In the tail of a small drone, this gear turns a 4.97 mm steel shaft that tilts a motor, driven one to one by an acetal gear of module 0.6, 30 teeth and 4 mm face at 18 mm centres, with up to 0.18 N m and no lubrication. Measured along the shaft from the gear's front face, a fixed bearing wall ends 0.2 mm ahead, the next part starts 8.5 mm behind, and the shaft has a 1.5 mm cross hole at 6.2 mm, which lies level when the motor is upright. The gear must also end the tilt at 40° each way, using a pocket in that wall, 9.5 mm wide and 2 mm deep, which starts 3.8 mm below the shaft's axis; 2,000 a year are needed.

The mating gear fixes the teeth: 30 at module 0.6, 4 mm wide. At the 9 mm pitch radius, 0.18 N m is 20 N on a tooth. I use 7075-T6 aluminium, anodised, because its hard surface can run dry against acetal.

Behind the teeth stands a hub 9 mm in diameter and 4.4 mm long. Its cross hole is in the middle of that length and meets the shaft's at 6.2 mm, so one 1.5 mm spring pin carries the torque. The whole gear is 8.4 mm long, which just fits.

A second 1.5 mm hole runs through the gear's face at 6.2 mm radius. A pin pressed into it reaches into the pocket and meets its side at 40°: (4.74 - 0.75) / 6.2 = sin 40°. The hole leaves 1.3 mm of metal below the tooth roots.

The blank is turned and its 5 mm bore reamed in one holding, so the teeth hobbed on it run true.

CAD program (build123d, mm):

```python
"""Tilt gear. Its front face lies on z = 0 and its hub points to +z; +y is down when the motor is upright."""

from math import acos, cos, degrees, pi, radians, sin, tan
from build123d import *

ADD, CUT = Mode.ADD, Mode.SUBTRACT


def polar(radius, angle, x=0, y=0):
    return x + radius * cos(radians(angle)), y + radius * sin(radians(angle))


MODULE = 0.6
TEETH = 30
BACKLASH = 0.08
GEAR_W = 4
GEAR_HUB_D, GEAR_HUB_L, GEAR_PIN = 9, 4.4, 6.2
SHAFT_BORE = 5
PIN_D = 1.5
TILT_PIN_R = 6.2


def discs(diameter, points=((0, 0),)):
    with BuildSketch() as sketch:
        with Locations(*points):
            Circle(diameter / 2)
    return sketch.sketch


def prism(sketch, start, end, draft=0, mode=ADD, plane=Plane.XY):
    """Extrudes a sketch from one level to another; with draft it narrows on the way."""
    solid = extrude(sketch, amount=abs(end - start), dir=(0, 0, 1), taper=draft, mode=Mode.PRIVATE)
    add(plane.offset(start).location * (solid if end > start else solid.mirror(Plane.XY)), mode=mode)


def across(sketch, x0, x1, mode=ADD):
    """A side view (y, z), extruded along x."""
    prism(sketch, x0, x1, mode=mode, plane=Plane.YZ)


def gear_teeth():
    """An involute wheel, 20 degrees pressure angle, with a tooth on +x."""
    pitch_r = MODULE * TEETH / 2
    base_r, tip_r, root_r = pitch_r * cos(radians(20)), pitch_r + MODULE, pitch_r - 1.25 * MODULE
    involute = lambda r: tan(acos(min(base_r / r, 1))) - acos(min(base_r / r, 1))
    half = lambda r: degrees((pi * MODULE / 2 - BACKLASH) / 2 / pitch_r + involute(pitch_r) - involute(r))
    radii = (root_r, pitch_r - 0.1, tip_r)
    with BuildSketch() as wheel:
        with BuildLine():
            for k in range(TEETH):
                rise, fall = ([polar(r, 360 * k / TEETH + way * half(r)) for r in radii] for way in (-1, 1))
                ThreePointArc(*rise)
                RadiusArc(rise[2], fall[2], -tip_r)
                ThreePointArc(*fall)
                RadiusArc(fall[0], polar(root_r, 360 * (k + 1) / TEETH - half(root_r)), -root_r)
        make_face()
    return wheel.sketch


with BuildPart() as gear:
    prism(gear_teeth(), 0, GEAR_W)
    prism(discs(GEAR_HUB_D), GEAR_W, GEAR_W + GEAR_HUB_L)
    prism(discs(SHAFT_BORE), 0, GEAR_W + GEAR_HUB_L, mode=CUT)
    prism(discs(SHAFT_BORE + 0.6), GEAR_W + GEAR_HUB_L, GEAR_W + GEAR_HUB_L - 0.4, 45, CUT)
    across(discs(PIN_D, [(0, GEAR_PIN)]), -GEAR_HUB_D, GEAR_HUB_D, CUT)
    prism(discs(PIN_D, [(0, TILT_PIN_R)]), 0, GEAR_W, mode=CUT)

result = gear.part
```
